Endless track for a small radio-controlled car. Datum: midway between its two wheels, on the track's mid-plane, millimetres.
- Wheels 63 apart. Rims 18.5 in radius, falling to 18.3 at the middle.
- Each rim edge carries 12 spikes up to radius 20.7, between 7.4 and 8.9 from the mid-plane. Those of one edge stand half a pitch on from the other's.
- Blades behind the spikes start 6.4 from the mid-plane.
- The ground is 21 below the axles. The hull's side is 12.5 from the mid-plane, and a fixed block between the wheels is 28.4 high.
- One wheel drives with up to 32 mN m, both ways. There is no tensioner.
- Grips hard floors and short carpet, and cushions falls from 0.5 m.
- A customer can change it by hand, without tools.
- 200,000 a year, two a car.

With no tensioner, the band must hold by its own stretch. I mould it in TPE with a keel along its inside, 17.8 mm in radius, half a millimetre under the rims' middle. The stretch is about 1% in use, and about 4% while a hand works the band over the spikes.

The band is 12.4 mm wide, so it runs between the blades with 0.2 mm on each side, and only 0.8 mm thick at its edges, so it bends easily. The lugs reach out to 9.5 mm on both sides, past the band, and the spikes push on their flanks. The pull is small: 32 mN m / 20 mm = 1.6 N.

There are 24 lugs in each row, the rows half a pitch apart to match the spikes. One pitch of 10.3 mm runs all round, so any lug meets any spike. Outside, a ridge along the middle brings the band to 3.2 mm there. As moulded it reaches 21 mm below the axles, but stretched over the rims 18.3 + 3.2 = 21.5 mm. The car thus rides 0.5 mm higher than the brief has it, which only adds to the room under the hull.

The track is moulded in its running shape, with a straight lower run and a slightly arched upper one. The mould parts at the mid-plane, between the rows.

The part in CadQuery (millimetres):

```python
"""Track."""

import math
import cadquery as cq

WHEELBASE = 63
AXLE_X = WHEELBASE / 2
AXLE_Z = 21
SPIKES = 12
SPIN_RIGHT = 9
TRACK_R = 18
RIM_DRAFT = 0.2
LUGS = 2 * SPIKES
TRACK_T = AXLE_Z - TRACK_R
TRACK_RISE = 2.2  # of the upper run
BAND_HALF = 6.2
BAND = [(-RIM_DRAFT, 0), (-0.15, 0.8), (0.65, 1.8), (0.75, BAND_HALF), (1.55, BAND_HALF), (2.2, 2.6), (2.75, 0.45), (TRACK_T, 0.3)]  # height over the inner face, half width; it runs on a keel
LUG = [(0.1, 3.45, 0.55, 2.95), (5.8, 3.35, 0.6, 2.9), (8, 3.3, 0.65, 2.85), (9, 3.1, 0.85, 2.7), (9.5, 2.6, 1.25, 2.3)]  # from the middle, half length, underside, top


def spline(poles, steps=4):
    """A smooth edge along the quadratic B-spline of the poles, through `steps` points per span."""
    joints = [poles[0], *((a + b) * 0.5 for a, b in zip(poles[1:-2], poles[2:-1])), poles[-1]]
    points = []
    for a, pole, b in zip(joints, poles[1:-1], joints[1:]):
        for t in (i / steps for i in range(steps)):
            points.append(a * (1 - t) ** 2 + pole * (2 * t * (1 - t)) + b * t**2)
    points.append(poles[-1])
    return cq.Edge.makeSpline(
        points,
        tangents=[(poles[1] - poles[0]) * 2, (poles[-1] - poles[-2]) * 2],
        parameters=[i / steps for i in range(len(points))],
        scale=False,
    )


def polar(r, angle):
    return r * math.cos(math.radians(angle)), r * math.sin(math.radians(angle))


TRACK_DROP = (AXLE_X**2 - TRACK_RISE**2) / (2 * TRACK_RISE)  # centre of the upper run, below the axles
TRACK_LEAVES = math.degrees(math.atan(AXLE_X / TRACK_DROP))
BAND_SECTION = [*BAND, *((n, -z) for n, z in BAND[:0:-1])]
NEUTRAL = cq.Face.makeFromWires(cq.Wire.makePolygon([cq.Vector(n, z, 0) for n, z in BAND_SECTION], close=True)).Center().x  # height of the line that keeps its length as the band bends
TRACK_WRAP = (TRACK_R + NEUTRAL) * math.radians(180 - TRACK_LEAVES)
TRACK_L = WHEELBASE + 2 * TRACK_WRAP + (TRACK_DROP + TRACK_R + TRACK_RISE + NEUTRAL) * math.radians(2 * TRACK_LEAVES)
LUG_PITCH = TRACK_L / LUGS  # one pitch all round: 10.3 as moulded, which the rims stretch to their spikes' 10.4


def on_track(way, high, z):
    """The point so far along the band's neutral line from under the rear axle, `high` above its inner face."""
    way %= TRACK_L
    turned = lambda length: math.degrees(length / (TRACK_R + NEUTRAL))
    if way < WHEELBASE:
        return cq.Vector(way - AXLE_X, -TRACK_R - high, z)
    if way < WHEELBASE + TRACK_WRAP:
        centre, r, angle = (AXLE_X, 0), TRACK_R, turned(way - WHEELBASE) - 90
    elif way < TRACK_L - TRACK_WRAP:
        share = (way - WHEELBASE - TRACK_WRAP) / (TRACK_L - WHEELBASE - 2 * TRACK_WRAP)
        centre, r, angle = (0, -TRACK_DROP), TRACK_DROP + TRACK_R + TRACK_RISE, 90 + TRACK_LEAVES * (2 * share - 1)
    else:
        centre, r, angle = (-AXLE_X, 0), TRACK_R, 270 - turned(TRACK_L - way)
    return cq.Vector(*centre, z) + cq.Vector(*polar(r + high, angle), 0)


def track_line():
    ends = [WHEELBASE, WHEELBASE + TRACK_WRAP, TRACK_L - TRACK_WRAP, TRACK_L]
    arcs = [cq.Edge.makeThreePointArc(*(on_track(way, 0, 0) for way in (a, (a + b) / 2, b))) for a, b in zip(ends, ends[1:])]
    return cq.Wire.assembleEdges([cq.Edge.makeLine(on_track(0, 0, 0), on_track(WHEELBASE, 0, 0)), *arcs])


def lug(way, side):
    sections = []
    for z, half, low, high in LUG:
        right = [(0.5 * half, low), (0.72 * half, low), (half, low + 0.45 * (high - low)), (half, high - 0.45), (half - 0.1, high), (0.6 * half, high), (0.2 * half, high)]
        poles = [(0, low), *right, *((-s, n) for s, n in right[::-1]), (0, low)]
        sections.append(cq.Wire.assembleEdges([spline([on_track(way + s, n, side * z) for s, n in poles])]))
    return cq.Solid.makeLoft(sections, True)


# It is moulded in the shape in which it runs, not as a round ring
first = WHEELBASE + (TRACK_R + NEUTRAL) * math.radians(90 + SPIN_RIGHT)
band = (
    cq.Workplane("YZ", origin=(-AXLE_X, 0, 0))
    .polyline([(-TRACK_R - n, z) for n, z in BAND_SECTION])
    .close()
    .sweep(track_line(), transition="transformed")
)
lugs = [lug(first + (k + (side > 0) / 2) * LUG_PITCH, side) for k in range(LUGS) for side in (1, -1)]

result = band.union(cq.Compound.makeCompound(lugs))
```
